A drone's control board lives beside the engine, in rain, oil mist and vibration, and needs a sealed home; 60 a year. The board is 146 × 82 × 1.6 mm, with M3 screws at ±67 and ±35 mm from its centre and parts soldered through to its underside.

Nine M12 × 1 panel sockets connect it, with studs 8 mm long and hexagons 16 mm across the flats. Their leads plug in along the board's two long sides. A flat 2 mm lid goes on top, held by M4 screws and sealed by a 3 mm square foam strip. The tray below has M5 nuts at ±93 and ±30 mm. Hard landings reach 4 g.

The sockets decide the construction. Each needs a threaded, sealed hole, which a folded sheet box can't offer. A case milled from 6061 gives 7 mm side walls with seven turns of M12 thread and has no seams to leak.

Four sockets go on one long side and five on the other, on a 24 mm grid. The hexagons are 18.5 mm across the corners, which leaves at least 5.5 mm between them. The body is 170 × 100 × 30 mm. A 3 mm floor runs out to 202 mm and takes the tray screws outside the seal.

Inside, the room is 150 × 86 mm. The board rests on a ledge at each end, 8 mm up, and the floor between the ledges is 5 mm lower, clear of its solder. End walls of 10 mm hold the four M4 lid threads. A rebate 2 mm deep round the rim takes the foam: the lid squeezes it by a third and then bears on metal, so nobody can overtighten it.

CAD program (FreeCAD, mm):

```python
"""Controller case."""

import math
import FreeCAD as App
import Part
from FreeCAD import Vector

PITCH = {3: 0.5, 4: 0.7, 5: 0.8, 6: 1, 8: 1.25, 10: 1.5, 12: 1.75}
CLEAR = {3: 3.4, 4: 4.5, 5: 5.5, 6: 6.6, 8: 9, 10: 11, 12: 13}


def tan(angle):
    return math.tan(math.radians(angle))


def seat(point, normal=(0, 0, 1)):
    """A place on a face, with z out of the face."""
    return App.Placement(Vector(*point), App.Rotation(Vector(0, 0, 1), Vector(*normal)))


def grid(xs, ys, z=0):
    return [seat((x, y, z)) for x in xs for y in ys]


def pair(size):
    return (-size, size)


def lifted(places, height):
    return [place * seat((0, 0, height)) for place in places]


def rounded_box(length, width, height, radius, z=0):
    """A box centred on the z axis, with its upright edges rounded."""
    box = Part.makeBox(length, width, height, Vector(-length / 2, -width / 2, z))
    upright = [e for e in box.Edges if e.BoundBox.ZLength > height / 2]
    return box.makeFillet(radius, upright)


def holes(shape, places, d, depth, point=False):
    """Holes down from each place; a blind one ends in the drill's point."""
    drill = Part.makeCylinder(d / 2, depth, Vector(0, 0, -depth))
    if point:
        drill = drill.fuse(Part.makeCone(d / 2, 0, d / 2 / tan(59), Vector(0, 0, -depth), Vector(0, 0, -1)))
    return shape.cut([drill.transformed(place.toMatrix()) for place in places])


def blind_threads(shape, places, d, depth, pitch=None):
    """Tapped holes, drilled three pitches deeper than the thread."""
    pitch = pitch or PITCH[d]
    shape = holes(shape, places, d, depth)
    return holes(shape, places, round(d - pitch, 1), depth + 3 * pitch, point=True)


def ears(spacing, z):
    return grid(pair(spacing[0] / 2), pair(spacing[1] / 2), z)


BOX = (170, 100, 30)
BOX_FLOOR = 3
BOX_WALL = 7
BOX_END = 10
BOARD_POST = 5
BOARD_SCREWS = grid(pair(67), pair(35))
BOARD_Z, BOARD_SCREW_DEPTH, LID_SCREW_DEPTH = BOX_FLOOR + BOARD_POST, 5.2, 9
ROOM, ROOM_R = (BOX[0] - 2 * BOX_END, BOX[1] - 2 * BOX_WALL), 5.5
REBATE = 3.5
REBATE_DEPTH = 2
BOX_EARS, LID_SCREWS = ears((BOX[0] + 16, 60), BOX_FLOOR), grid(pair(80), pair(45), BOX[2])
PORT_XS = (-48, -24, 0, 24, 48)
PORT_Z = 15
CASE_PORTS = {name: seat((PORT_XS[k], hand * BOX[1] / 2, PORT_Z), (0, hand, 0)) for name, hand, k in (
    ("supply", 1, 0), ("CAN flight", 1, 2), ("CAN pump", 1, 3), ("CAN engine", 1, 4), ("speed 1", -1, 0), ("speed 2", -1, 1), ("speed 3", -1, 2), ("throttle", -1, 3), ("speed 0", -1, 4))}


def make_controller_case():
    case = rounded_box(BOX[0] + 32, BOX[1], BOX_FLOOR, 6)
    case = case.fuse(rounded_box(*BOX, 6)).removeSplitter()
    case = case.cut(rounded_box(*ROOM, BOX[2], ROOM_R, BOARD_Z))
    case = case.cut(rounded_box(ROOM[0] + 2 * REBATE, ROOM[1] + 2 * REBATE, REBATE_DEPTH,
                                ROOM_R + REBATE, BOX[2] - REBATE_DEPTH))
    # the board lies on a ledge at each end
    case = case.cut(rounded_box(2 * BOARD_SCREWS[-1].Base.x - 8, ROOM[1], BOARD_POST, ROOM_R, BOX_FLOOR))
    case = case.removeSplitter()
    case = blind_threads(case, lifted(BOARD_SCREWS, BOARD_Z), 3, BOARD_SCREW_DEPTH)
    case = holes(case, BOX_EARS, CLEAR[5], BOX_FLOOR)
    case = holes(case, CASE_PORTS.values(), 12, BOX_WALL)
    case = blind_threads(case, LID_SCREWS, 4, LID_SCREW_DEPTH)
    return case.removeSplitter()


result = make_controller_case()
Part.show(result)
```
